Needed: 400 chain sheaves a year for the lifting ram of a 1,500 kg stacker. Each turns a leaf chain from up to down.

Measured from the sheave's mid-plane and axis:
- Chain: BL534, 15 mm high, which needs 24 mm between its guides. Its two runs hang 125 mm apart, centre to centre.
- Pull: 8.4 kN in each run, so 16.8 kN on the sheave. The chain moves at 0.13 m/s.
- Bearing: one 6308 C3, 90 mm outside and 23 mm wide, centred on the mid-plane. Its inner ring stands still and its outer ring turns under load.
- Room: 22 mm to either side, and 76 mm from the axis to a guard.
- The chain's plate edges must not wear grooves into the running surface.
- The bearing is fitted from the outer side, on a bench press.

The chain's position gives the running diameter: 125 - 15 = 110 mm. Flanges of 132 mm, 24 mm apart, guide the chain, and 6 mm of thickness each makes the sheave 36 mm wide. It stays inside the room at the sides and under the guard.

Plate edges bear on narrow lines, so I choose heat-treated 42CrMo4. Hollow bar saves boring out most of the middle, and everything is turned.

Since the outer ring turns under load, a loose fit would creep. The seat is bored to 89.97 ±0.015 mm for a press fit, which the C3 clearance allows for. A shoulder 11.5 mm inside the mid-plane stops the bearing exactly in the middle, and the open side has a lead-in. About 10 mm of steel remains between bearing and chain. Blackening protects the surface without adding thickness.

The model, in build123d:

```python
"""Chain sheave."""

from functools import cache
from math import radians, sin, tan
from build123d import *

EDGE_BREAK = 0.4  # on the cut edges that a hand meets
BEARING_D = 90
BEARING_W = 23
BEARING_SEAT = BEARING_D - 0.03
SHEAVE_D = 110
SHEAVE_FLANGE = 132
SHEAVE_W = 36


def outline(*corners):
    """A face through corners (x, y) or (x, y, radius)."""
    points, path = [Vector(*c[:2]) for c in corners], []
    for k, corner in enumerate(corners):
        p = points[k]
        if len(corner) > 2 and corner[2]:
            a, b = (points[k - 1] - p).normalized(), (points[(k + 1) % len(points)] - p).normalized()
            half = radians(a.get_angle(b)) / 2
            run = corner[2] / tan(half)
            path.append((p + a * run, p + (a + b).normalized() * (corner[2] / sin(half) - corner[2]), p + b * run))
        else:
            path.append((p, None, p))
    edges = []
    for (start, middle, end), following in zip(path, path[1:] + path[:1]):
        if middle is not None:
            edges.append(Edge.make_three_point_arc(start, middle, end))
        if (following[0] - end).length > 1e-6:
            edges.append(Edge.make_line(end, following[0]))
    face = Face(Wire(edges))
    return face if face.normal_at().Z > 0 else -face


def lathe_profile(*points):
    """Half a section through (diameter, z), to revolve about z."""
    return Plane.XZ * outline(*[(p[0] / 2, *p[1:]) for p in points])


@cache
def make_chain_sheave():
    w, tread, d, c = SHEAVE_W / 2, 12, BEARING_SEAT, EDGE_BREAK
    with BuildPart() as part:
        revolve(lathe_profile((d - 8, -w), (SHEAVE_FLANGE - 2, -w), (SHEAVE_FLANGE, 1 - w), (SHEAVE_FLANGE, -tread - c), (SHEAVE_FLANGE - 2 * c, -tread), (SHEAVE_D, -tread),
                              (SHEAVE_D, tread), (SHEAVE_FLANGE - 2 * c, tread), (SHEAVE_FLANGE, tread + c), (SHEAVE_FLANGE, w - 1), (SHEAVE_FLANGE - 2, w),
                              (d + 2, w), (d, w - 1), (d, -BEARING_W / 2), (d - 8, -BEARING_W / 2)), Axis.Z)
    return part.part


result = make_chain_sheave()
```
